- Holds one end of the pin at the fixed end of a stabiliser cylinder. Two face each other across the cylinder's eye.
- Distances are from the eye's middle plane, along the pin.
- Eye: 40 mm wide, so its face is at 20.
- Pin: 35 mm across up to 24, then coned, ending at 37. A slit taper sleeve round the cone, from 26 to 38, wedges it fast in this part.
- On the pin's end sit a cap 48 mm across and a bolt head; they reach 15.5 mm beyond the pin.
- Supporting plate: from 43 to 53, 10 mm thick.
- A leg swings past with its face at 54. Nothing may stand in its way.
- The cylinder pushes with 69 kN, half to each end.
- Outdoors, with grit and water.
- 800 a year.

The pin needs support close to the eye, while its cap must vanish below the swinging leg. One turned ring does both.

It is S355 tube, 66 mm across and 32 long. It runs from 21, leaving 1 mm beside the eye, to 53, flush with the plate's outer face. A recess 52 mm wide and 16 deep takes the cap and bolt head with 0.5 mm to spare.

That leaves 16 mm of bore. The pin bears on 2 of them, between the chamfer and its cone, and the sleeve on 11: 34.6 kN / (35 × 13) = 76 MPa. The load sits inboard of the plate. Where the boss enters it, the 7 mm wall bends with 34.6 kN × 14 mm / 17,350 mm³ = 28 MPa.

The boss is welded to the plate on the inner face only, as a bead outside would stand in the way of the leg, 1 mm off. The 35 mm bore is finished afterwards, in line with the opposite one. Outer edges have 1 mm chamfers to lead it into its hole.

The model, in CadQuery:

```python
"""Cup boss. Drawn from its face beside the eye, 21 from the eye's middle plane; z points outward along the pin."""

import cadquery as cq

PIN = 35
LEAD_IN = 1
CUP_D, CUP_L, CUP_RECESS = 66, 32, (52, 16)


result = (
    cq.Workplane("XY")
    .circle(CUP_D / 2)
    .circle(PIN / 2)
    .extrude(CUP_L)
    .edges("%CIRCLE")
    .chamfer(LEAD_IN)
    .faces(">Z")
    .workplane(origin=(0, 0, CUP_L))
    .hole(*CUP_RECESS)  # sinks the cap under the swinging leg
)
```
